This ring closes the back of a lathe chuck and guides its plunger. z = 0 is the chuck's front face, and all heights lie behind it.

Requirements:
- Centre in the body's 246 mm register, against its floor side at z −63; rim joint at −68. Clock by an 8 mm dowel at radius 112, opposite one of the equaliser's arms.
- Centre the back plate by its 90 mm bore; plate from z −86 to the spindle face at −102. The spindle bore is 75 mm.
- Guide and seal a 51.95 mm stem. Stop its 60 mm collar at z −88.5 against 35.3 kN.
- Clear a three-armed equaliser (hub 96 mm, arm ends R15 at radius 102, back of arms at −68, of hub at −74.5, with a 66 mm bushing behind its middle) and its 24 mm nuts, ending at −82.5. Tilting moves a nut 1.4 mm back, the plunger's reserve travel 1.5 mm; the two needn't coincide.
- Pass six M12 on a 127.2 mm circle, 45° to either side of each arm, and six M16 heads on 171.4 mm; take six M8 screws on 224 mm. Heads and M8 screws lie 30° to either side of each arm.
- Coolant outside, grease inside. 120 a year.

The band is a flat ring with a long hub, so it is a turned piece. C45 is enough: the collar presses on its stop at 35.3 kN over about 620 mm², or 57 MPa.

The hub drops into the back plate's bore and ends 0.5 mm short of the spindle face. Only a 68 mm nose goes on into the spindle. That gives the stem 23.5 mm of bore, with an O-ring groove in it, without lengthening the chuck.

In front, a pocket in the equaliser's outline is milled to z −77.5. Three round pockets go on to −84.5 for the nuts. They leave 2 mm behind each nut, enough for either movement but not for both. The 1.5 mm floor left there is backed by the plate.

The dowel sits in a radial slot, because the register already centres the band and the dowel should only clock it. Both spigots are ground in one holding.

The model, in build123d:

```python
"""Rear band."""

from math import cos, hypot, radians, sin, tan
from build123d import *

BREAK = 0.5  # lead-in chamfer
SLIP = 0.03  # on the width of the dowel's slot
REGISTER = 0.01  # off the two ground spigots, on the diameter
CLEAR = {4: 4.5, 5: 5.5, 6: 6.6, 8: 9, 12: 13.5, 16: 17.5, 20: 21}  # clearance holes
STATIONS = (0, 120, 240)
RESERVE = 1.5  # stroke behind the thinnest work, 23 thick, which play and stretch take up
BODY_R = 127
BODY_BACK = -68
STATION_R = 102
REGISTER_R, REGISTER_Z = 123, -63
CAVITY_GAP = 2.5
BODY_SCREW_R = 112
BODY_SCREW_ANGLE = 30
BODY_SCREW_Z = -77
BODY_SCREW_BORE = 15
DOWEL_D = 8
DOWEL_DEPTH = 11
DOWEL_SLOT_L = 9
BAND_BACK = -86
HUB_R, HUB_Z, HUB_NOSE_R, HUB_BACK = 45, -101.5, 34, -112  # only the nose enters the spindle's bore
STOP_R, STOP_Z, BAND_FLOOR = 36, -87, -77.5
NUT_POCKET_D, NUT_POCKET_Z = 30, -84.5
STEM_SEAL_Z, STEM_CORD = -102, 2
MOUNT_BOLT_R = 85.7
MOUNT_HEAD_D = 26
BOLT_R = 63.6
BOLT_ANGLE = 45
STEM_R = 26
SPIDER_HUB_R = 48
ARM_TIP_R = 15
ARM_ANGLE = 9
ARM_ROOT = 14
BOTTOM = (Align.CENTER, Align.CENTER, Align.MIN)


def polar(r, angle):
    """A point at r, so many degrees round from the first station."""
    return -r * sin(radians(angle)), r * cos(radians(angle))


def at_stations(points):
    """The points, given for the first station, at all three."""
    return [(x * cos(radians(a)) - y * sin(radians(a)), x * sin(radians(a)) + y * cos(radians(a))) for a in STATIONS for x, y in points]


def level(points, z):
    return [(x, y, z) for x, y in points]


BOLTS = at_stations([polar(BOLT_R, BOLT_ANGLE), polar(BOLT_R, -BOLT_ANGLE)])
BODY_SCREWS = at_stations([polar(BODY_SCREW_R, BODY_SCREW_ANGLE), polar(BODY_SCREW_R, -BODY_SCREW_ANGLE)])
MOUNT_BOLTS = [polar(MOUNT_BOLT_R, a) for a in range(30, 360, 60)]
DOWEL = polar(BODY_SCREW_R, 180)
RODS = at_stations([(0, STATION_R)])


def outline(plane, corners, chamfers=None, fillets=None):
    """A sketch through the corners; chamfers and fillets map a corner's number to its size."""
    with BuildSketch() as sketch:
        Polygon(*corners, align=None)
        for sizes, cut in ((chamfers, chamfer), (fillets, fillet)):
            for k, size in (sizes or {}).items():
                cut(sketch.vertices().sort_by_distance((*corners[k], 0))[0], size)
    return plane * sketch.sketch


def turned(corners, chamfers=None, fillets=None):
    """The half section of a turned piece, corners as (r, z)."""
    return outline(Plane.XZ, corners, chamfers, fillets)


def broken(*corners):
    return dict.fromkeys(corners, BREAK)


def seal_groove_size(bore_r, cord):
    """Radius and half width of an O-ring's groove in a bore: 18 % squeeze."""
    return bore_r + round(0.82 * cord, 2), round(0.68 * cord, 1)


def seal_groove(bore_r, z, cord):
    r, half = seal_groove_size(bore_r, cord)
    return turned([(bore_r - 1, z - half), (r, z - half), (r, z + half), (bore_r - 1, z + half)])


def spider(grow=0.0):
    """The equaliser's outline, or that of the room round it."""
    tip, a = ARM_TIP_R + grow, radians(ARM_ANGLE)
    x, y = tip * cos(a), STATION_R + tip * sin(a)
    with BuildSketch() as sketch:
        Circle(SPIDER_HUB_R + grow)
        for angle in STATIONS:
            Polygon((x + y * tan(a), 0), (x, y), (-x, y), (-x - y * tan(a), 0), align=None, rotation=angle)
        with Locations(*RODS):
            Circle(tip)
        fillet([v for v in sketch.vertices() if abs(hypot(v.X, v.Y) - SPIDER_HUB_R - grow) < 0.01], ARM_ROOT - grow)
    return sketch.sketch


def dowel_slot():
    """Radial: the register centres the band, and the dowel only clocks it."""
    with BuildSketch() as sketch:
        with Locations(DOWEL):
            SlotOverall(DOWEL_SLOT_L, DOWEL_D + SLIP, rotation=90)
    return Pos(0, 0, REGISTER_Z) * sketch.sketch


with BuildPart() as band:
    spigot, hub, stop = REGISTER_R - REGISTER / 2, HUB_R - REGISTER / 2, STOP_Z - RESERVE
    revolve(turned([(STOP_R, REGISTER_Z), (spigot, REGISTER_Z), (spigot, BODY_BACK), (BODY_R, BODY_BACK), (BODY_R, BAND_BACK), (hub, BAND_BACK),
                    (hub, HUB_Z), (HUB_NOSE_R, HUB_Z), (HUB_NOSE_R, HUB_BACK), (STEM_R, HUB_BACK), (STEM_R, stop), (STOP_R, stop)], broken(1, 3, 6, 8, 9, 10)))
    revolve(seal_groove(STEM_R, STEM_SEAL_Z, STEM_CORD), mode=Mode.SUBTRACT)
    extrude(Pos(0, 0, BAND_FLOOR) * spider(CAVITY_GAP), REGISTER_Z - BAND_FLOOR, mode=Mode.SUBTRACT)
    with Locations(*level(RODS, NUT_POCKET_Z)):
        Cylinder(NUT_POCKET_D / 2, BAND_FLOOR - NUT_POCKET_Z, align=BOTTOM, mode=Mode.SUBTRACT)
    with Locations(*level(BOLTS, REGISTER_Z)):
        Hole(CLEAR[12] / 2)
    with Locations(*level(MOUNT_BOLTS, REGISTER_Z)):
        Hole(MOUNT_HEAD_D / 2)
    with Locations(*[Location((x, y, BAND_BACK), (180, 0, 0)) for x, y in BODY_SCREWS]):
        CounterBoreHole(CLEAR[8] / 2, BODY_SCREW_BORE / 2, BODY_SCREW_Z - BAND_BACK)
    extrude(dowel_slot(), -DOWEL_DEPTH, mode=Mode.SUBTRACT)

result = band.part
```
